- Purpose: a dark window in a robot's nose that hides three infrared distance sensors and lets them see.
- Datum: deck level, centre of the robot's turning circle.
- The cover's nose has a radius of 215 mm at 55 mm height, leans in 1° upwards and is 2.5 mm thick.
- Its opening is symmetrical. Half outline (sideways, height): (133, 96), (126, 85), (49, 79), (43, 69), straight across below; the top is an arc through (0, 93).
- Sensor heads, 11 mm wide and 6 mm high, face outward at −30°, 0° and 30°, at heights 89.3, 87 and 89.3 mm. Each presses a foam frame on the window's back.
- The sensors tolerate 1.5 mm of cover material at most.
- Indoor use, light knocks from bags and other robots; 4,000 a year.

The sensors set the material and the thickness. Polycarbonate can be tinted dark and still pass infrared, and it stands knocks. Injection moulding gives the curved pane and its edge in one shot.

Over the middle 226 mm, which covers all three heads, the pane is 1.5 mm thick. A thicker rim surrounds this field and fills the depth of the cover's wall. The outer face follows the nose and lies 0.3 mm below it, so that a knock meets the cover first.

The pane has 0.45 mm of play all round in the opening. Behind the wall, a flange reaches 3 mm past the opening's edge and leaves 0.15 mm for glue. The window goes in from behind, so no screw shows. A push from outside pulls on the glue joint, which therefore runs all round the opening.

The part in FreeCAD (millimetres):

```python
"""Sensor window."""

import FreeCAD as App
import Part
from FreeCAD import Vector
from math import radians, tan

TURN_R = 215
WAIST_Z = 55
WALL = 2.5
DRAFT = 1
WINDOW_TOP_Z, WINDOW_EDGE = 93, [(133, 96), (126, 85), (49, 79), (43, 69)]  # x, z of one half
WINDOW_PLAY, WINDOW_FLANGE, WINDOW_FLANGE_T, GLUE_LINE = 0.45, 3, 1.5, 0.15
PANE_SUNK, PANE_T, PANE_RIM, PANE_HALF = 0.3, 1.5, 0.8, 113  # the pane is as thin as a time-of-flight sensor's cover glass
FAR = 300


def lean(height, angle=DRAFT):
    return height * tan(radians(angle))


def window_prism(grow=0):
    """The sensor window's outline, run out through the nose."""
    left = [(-x, z) for x, z in WINDOW_EDGE]
    points = [Vector(x, -FAR / 2, z) for x, z in left + WINDOW_EDGE[::-1]]
    top = Part.Arc(points[-1], Vector(0, -FAR / 2, WINDOW_TOP_Z), points[0]).toShape()
    face = Part.Face(Part.Wire(Part.makePolygon(points).Edges + [top]))
    if grow:
        face = face.makeOffset2D(grow)
    return face.extrude(Vector(0, -FAR / 2, 0))


def nose_layer(outer, inner):
    """The layer of the cover's drafted nose between two insets."""
    outside, inside = [
        Part.makeCone(TURN_R - inset - lean(-WAIST_Z), TURN_R - inset - lean(FAR - WAIST_Z), FAR)
        for inset in (outer, inner)
    ]
    return outside.cut(inside)


def pane_hollow(grow=0):
    """The room behind the pane, inside its rim."""
    half = PANE_HALF + grow
    room = window_prism(grow - WINDOW_PLAY - PANE_RIM)
    room = room.common(Part.makeBox(2 * half, 2 * FAR, FAR, Vector(-half, -FAR, -FAR / 2)))
    return room.common(nose_layer(PANE_SUNK + PANE_T - grow, 2 * WALL))


# bonded behind the cover's wall
flange = window_prism(WINDOW_FLANGE).cut(window_prism(-WINDOW_PLAY - 1.5 * PANE_RIM))
flange = flange.common(nose_layer(WALL + GLUE_LINE, WALL + WINDOW_FLANGE_T))

piece = window_prism(-WINDOW_PLAY).common(nose_layer(PANE_SUNK, WALL + PANE_SUNK))
piece = piece.fuse(flange).removeSplitter()
piece = piece.cut(pane_hollow()).removeSplitter()

result = piece
Part.show(result)
```
